Between a gearhead's input shaft and its cam a floating piece must pass torque while the cam finds its own centre. With z = 0 at the shaft's face, in mm:
- Shaft: Ø34 disc with two slots on X, 6 wide, 3 deep, open outward from 10.5 off the axis.
- Cam: face at z = 3, rim Ø38.5, with a slot on Y, 6 wide and 3 deep. It has 0.2 of end float, away from the shaft.
- An Ø12 stub passes through the middle. The cam may sit 0.2 off centre.
- 2.2 N m at worst, up to 3,500 rpm, both directions, in grease.
- An 80:1 reduction follows. This piece may add at most 11 arc seconds of play at the output.
- The surrounding bore is Ø50.
- Number a year: 1,500.

Play is the tight requirement. Two pairs of lugs, 5.98 wide in 6 mm slots and reaching 17 from the axis, give 2 × 0.02 / 17 rad / 80 = 6 arc seconds at the output. That leaves 5 for tolerances and wear, so the flanks are hardened and ground. The piece is 42CrMo4, turned as a ring and then milled to leave the lugs.

The load is light. 2.2 N m on two lugs at 15 is about 75 N each, over 4 x 2.7 mm, or 7 MPa.

The disc is 3 thick and fills the gap between the faces when the cam sits down on it; the cam's 0.2 of end float leaves it free to slide. The lugs below lie on X and those above on Y, so the two slides together allow any sideways offset. They are 2.7 high, 0.3 less than the slots' depth. The Ø20 bore leaves 4 mm round the stub, far more than the float, and the Ø34 outside matches the shaft's disc.

The part in build123d (millimetres):

```python
"""Cross slider. Oldham ring: two lugs in the shaft's slots, two across them in the cam's. Origin: the disc's underside."""

from build123d import *

EDGE = 0.3
SLIDER_D, SLIDER_BORE, SLIDER_H = 34, 20, 3
SLOT_W = 6
LUG_H = 2.7
LUG_PLAY = 0.02  # between hardened, ground flanks; both pairs give 6 arc seconds at the output, 11 at most
LUG_FROM = 13
LUG_W = SLOT_W - LUG_PLAY


def chamfered(corners):
    """Corners are (diameter, z), (diameter, z, chamfer) or (diameter, z, -radius). Gives (r, z, radius) with the chamfers cut."""
    spots, points = [Vector(c[0] / 2, c[1]) for c in corners], []
    for k, (corner, here) in enumerate(zip(corners, spots)):
        size = corner[2] if len(corner) > 2 else 0
        if size > 0:
            ends = [here + (other - here).normalized() * size for other in (spots[k - 1], spots[(k + 1) % len(spots)])]
            points += [(end.X, end.Y, 0) for end in ends]
        else:
            points.append((here.X, here.Y, -size))
    return points


def half_section(corners):
    """The sketch that a turned piece is revolved from."""
    points = chamfered(corners)
    with BuildSketch(Plane.XZ) as sketch:
        Polygon(*[p[:2] for p in points], align=None)
        for r, z, radius in points:
            if radius:
                fillet(sketch.vertices().sort_by_distance((r, z, 0))[0], radius)
    return sketch.sketch


with BuildPart() as slider:
    top = SLIDER_H + LUG_H
    revolve(half_section([(SLIDER_BORE, -LUG_H), (SLIDER_D, -LUG_H, EDGE), (SLIDER_D, top, EDGE), (SLIDER_BORE, top)]), Axis.Z)
    for z, turn, height in ((0, 0, -LUG_H), (SLIDER_H, 90, LUG_H)):
        with BuildSketch(Plane.XY.offset(z)):
            Circle(SLIDER_D)
            with PolarLocations(LUG_FROM, 2, turn):
                Rectangle(SLOT_W, LUG_W, align=(Align.MIN, Align.CENTER), mode=Mode.SUBTRACT)
        extrude(amount=height, mode=Mode.SUBTRACT)

result = slider.part
```
